Between a servo's motor and its second gear sits a free-running compound gear on a fixed 1.5 mm steel pin. It rests on a 3.4 mm seat, which is the datum for heights; the floor around the seat is 0.5 mm lower. A brass pinion with 9 teeth, module 0.3 and 3.5 mm tip diameter drives it from 8.85 mm away, covering -0.3 to 1.7 mm. It must drive a wheel with 37 teeth, module 0.4 and 15.35 mm tip diameter, 9.2 mm away, at 1.5 to 3.2 mm. Another gear on the same pin rests on top at 3.5 mm. A fixed post 6 mm across stands 11 mm from the pin. The speed is about 2,800 rpm and the stall torque 18 mN m, greased, at up to 60 °C. Reductions of about 5.5:1 in and 4:1 out are wanted, on 100,000 servos a year.

The post limits the wheel's radius to just under 8 mm, and 50 teeth of module 0.3 fit with 15.4 mm over the tips. Nine teeth of module 0.4 on top give the next 4.1:1.

Forces are small: 18 mN m / 1.8 mm = 10 N at the upper teeth. I therefore use plain nylon, moulded in one piece. It is ductile, which suits fine teeth better than a stiff, glass-filled grade. By my estimate the teeth bear a hot stall with about a sixth of their strength in hand.

The wheel is a flat disc 1.2 mm thick, ending 0.3 mm below the neighbouring wheel. The small toothing carries on to 3.5 mm, where its end face supports the gear above. Both toothings lie in the same mould half, so they run true to each other. Three pin gates feed the flat underside, where the 0.5 mm of free height leaves room for their marks. The bore is 1.55 mm, with a lead-in at the bottom for dropping it onto the pin.

The model, in FreeCAD:

```python
"""First gear."""

import FreeCAD as App
import Part
from FreeCAD import Vector
from math import acos, cos, pi, radians, sin, tan


class Stage:
    def __init__(self, module, pinion, wheel, centres, shift, pinion_tip, wheel_tip, backlash):
        self.module = module
        self.pinion = pinion
        self.wheel = wheel
        self.centres = centres
        self.shift = shift
        self.pinion_tip = pinion_tip
        self.wheel_tip = wheel_tip
        self.backlash = backlash


STAGE_1 = Stage(0.3, 9, 50, 8.85, 0.35, 3.5, 15.4, 0.07)        # module 0.3 is the finest hob
STAGE_2 = Stage(0.4, 9, 37, 9.2, 0.35, 4.65, 15.35, 0.06)
FACE_1 = 1.2
FACE_2 = 1.7
PRESSURE_ANGLE = 20
GEAR_GAP = 0.3
ROOT_ROUND, ROOT_PLAY = 0.35, 0.22          # least height of the round between two teeth, and room under a tip, in modules
GATE_GAP = 0.5                              # room for the gates' marks under the first gear
Z_UNDER, DECK_T = 20.5, 1.2                 # the floor around the seat: its underside, above the servo's base, and its thickness
Z_DECK = Z_UNDER + DECK_T
Z_GEAR_1 = Z_DECK + GATE_GAP
Z_GEAR_2 = Z_GEAR_1 + FACE_1 + GEAR_GAP
Z_GEAR_3 = Z_GEAR_2 + FACE_2 + GEAR_GAP     # underside of the gear that rests on top
GEAR_BORE = 1.55
LEAD_IN = 0.3


def polar(r, angle):
    return Vector(r * cos(angle), r * sin(angle), 0)


def involute(angle):
    return tan(angle) - angle


def gear(module, teeth, shift, tip, root, thinning=0.0, turn=0.0):
    """An involute spur gear between the radii of root and tip, with round roots and a tooth on +x, turned by a share of its pitch."""
    alpha, pitch = radians(PRESSURE_ANGLE), module * teeth / 2
    base = pitch * cos(alpha)
    start = max(base, root + ROOT_ROUND * module)

    def half(r):
        return (module * (pi / 2 + 2 * shift * tan(alpha)) - thinning) / (2 * pitch) + involute(alpha) - involute(acos(min(base / r, 1)))

    flank = [start, start + 0.4 * (tip - start), tip]
    gap = 2 * pi / teeth
    edges = []
    for k in range(teeth):
        a = 2 * pi * (k + turn) / teeth
        arcs = [
            [polar(r, a - half(r)) for r in flank],
            [polar(tip, a + side * half(tip)) for side in (-1, 0, 1)],
            [polar(r, a + half(r)) for r in reversed(flank)],
            [polar(start, a + half(start)), polar(root, a + gap / 2), polar(start, a + gap - half(start))],
        ]
        edges += [Part.Arc(*points).toShape() for points in arcs]
    return Part.Face(Part.Wire(edges))


def pinion(stage):
    root = stage.centres - stage.wheel_tip / 2 - ROOT_PLAY * stage.module
    return gear(stage.module, stage.pinion, stage.shift, stage.pinion_tip / 2, root)


def wheel(stage):
    """In mesh with its pinion, which lies on the x axis. The backlash comes off the wheel's teeth."""
    alpha, teeth = radians(PRESSURE_ANGLE), stage.pinion + stage.wheel
    working = acos(stage.module * teeth / 2 * cos(alpha) / stage.centres)
    shift = (involute(working) - involute(alpha)) * teeth / (2 * tan(alpha)) - stage.shift
    root = stage.centres - stage.pinion_tip / 2 - ROOT_PLAY * stage.module
    return gear(stage.module, stage.wheel, shift, stage.wheel_tip / 2, root, stage.backlash, 0 if stage.wheel % 2 else 0.5)


def gear_bore(bottom, top):
    r = GEAR_BORE / 2
    lead_in = Part.makeCone(r + 0.1, r, LEAD_IN, Vector(0, 0, bottom))
    return lead_in.fuse(Part.makeCylinder(r, top - bottom - LEAD_IN, Vector(0, 0, bottom + LEAD_IN)))


height = Z_GEAR_3 - Z_GEAR_1
part = wheel(STAGE_1).extrude(Vector(0, 0, FACE_1))
part = part.fuse(pinion(STAGE_2).translated(Vector(0, 0, FACE_1)).extrude(Vector(0, 0, height - FACE_1)))
part = part.cut(gear_bore(0, height))

result = part.removeSplitter()
Part.show(result)
```
